Design the support that holds a small ball screw lengthwise. Datum: screw axis in the face toward the motor; x toward the table, z up.

It carries a matched pair of 4 x 11 x 4 angular contact bearings, front face at x=11.5, thrust 380 N both ways. Inner rings are 6.4 mm across at the shoulder and the screw is 6 mm where it leaves forward; neither may rub. From behind, a flanged ring with a 10.95 mm spigot presses the outer rings, held by four M2 screws on a 15 mm circle at 45 degrees. A bracket stands against x=0 round that ring.

The bed's deck is nominally z=−10, with M3 threads at x=7.5, y=±10.5, and a ridge face at x=15 to square against. The table's parts come to x=15.4 in a hard stop. Height must match each stage's nut within 0.01 mm. Temperature varies by 20 K in the lab. Room: y=±20, z up to 20.

The seat has to keep its fit on steel bearing rings through 20 K. Aluminium would open an 11 mm bore by about 2.4 µm more than the rings grow, so the block is C45, milled and blackened. Outline and seat are cut in one set-up.

The 11 H7 seat is 11.5 deep and ends in a shoulder with an 8.6 mm hole. That gives the outer ring a step 1.2 mm wide and clears the inner ring by 1.1 mm all round. M2 threads, 5 deep, take the ring's screws.

At 15 mm long, the block fills the space between bracket and ridge. Its ears are 8 mm above the axis, and the M3 screws go in through them from above. Over the seat it rises to 11.5 in a crown 10.5 wide.

The foot is one plain face, ground after milling to the gauged height of that stage's nut. Only this face needs fitting.

The part in OpenSCAD (millimetres):

```openscad
// Bearing block. Steel, as ball screw supports are. Its foot is ground to the height of the nut's seat, gauged on each stage, within 0.01.

$fn = 96;
eps = 0.01;

PITCH = 0.4;  // M2
CLEARANCE = 3.4;  // M3
COUNTERBORE = [6.5, 3.3];  // diameter, depth
DRILL_POINT = 140;
MOUTH = 0.2;  // countersink of a tapped hole, a side
EDGE = 0.3;  // edge break and lead-in
AXIS_Z = 22;
BASE_THICK = 12;
BLOCK_LENGTH = 15;
BLOCK_WIDTH = 29;
BLOCK_EARS = 8;
BLOCK_TOP = 11.5;
BLOCK_CROWN = 10.5;
BLOCK_SCREWS = 21;
BEARING = [4, 11, 4];  // bore, outside, width
SEAT_DEPTH = 11.5;
SHOULDER_D = 8.6;
RETAINER_PCD = 15;
FOOT = BASE_THICK - AXIS_Z;
THREAD_DEPTH = 5;
BEHIND = [0, -90, 0];

function point_length(d) = d / 2 / tan(DRILL_POINT / 2);

// A blind tap hole is drilled three pitches deeper than its thread.
function pilot_depth(depth) = depth + 3 * PITCH;

// A bar along x from z = bottom to z = top, chamfered around its far end.
module bar(width, bottom, top) {
    hull() {
        translate([0, -width / 2, bottom])
            cube([BLOCK_LENGTH - EDGE, width, top - bottom]);
        translate([0, -width / 2 + EDGE, bottom + EDGE])
            cube([BLOCK_LENGTH, width - 2 * EDGE, top - bottom - 2 * EDGE]);
    }
}

// A metric thread at its major diameter, countersunk; it ends in its pilot hole.
module tapped_hole(d, depth) {
    r = d / 2;
    core = (d - PITCH) / 2;
    pilot = pilot_depth(depth);
    rotate_extrude()
        polygon([
            [0, eps], [r + MOUTH, eps], [r + MOUTH, 0], [r, -MOUTH],
            [r, -depth], [core, -depth], [core, -pilot],
            [0, -pilot - point_length(2 * core)]
        ]);
}

// Clearance hole and counterbore for a socket cap screw.
module screw_hole(depth) {
    translate([0, 0, -depth - eps])
        cylinder(d = CLEARANCE, h = depth);
    translate([0, 0, -COUNTERBORE[1]])
        cylinder(d = COUNTERBORE[0], h = COUNTERBORE[1] + eps);
}

// A flat-bottomed bore with a lead-in.
module seat(d, depth) {
    rotate_extrude()
        polygon([
            [0, eps], [d / 2 + EDGE, eps], [d / 2 + EDGE, 0],
            [d / 2, -EDGE], [d / 2, -depth], [0, -depth]
        ]);
}

difference() {
    union() {
        bar(BLOCK_WIDTH, FOOT, BLOCK_EARS);
        bar(BLOCK_CROWN, 0, BLOCK_TOP);
    }
    // H7 seat for a matched pair of 4 x 11 x 4 bearings
    rotate(BEHIND) {
        seat(BEARING[1], SEAT_DEPTH);
        translate([0, 0, -BLOCK_LENGTH - eps])
            cylinder(d = SHOULDER_D, h = BLOCK_LENGTH);
        for (a = [45, 135, 225, 315])
            translate([RETAINER_PCD / 2 * cos(a), RETAINER_PCD / 2 * sin(a), 0])
                tapped_hole(2, THREAD_DEPTH);
    }
    for (s = [-1, 1])
        translate([BLOCK_LENGTH / 2, s * BLOCK_SCREWS / 2, BLOCK_EARS])
            screw_hole(BLOCK_EARS - FOOT);
}
```
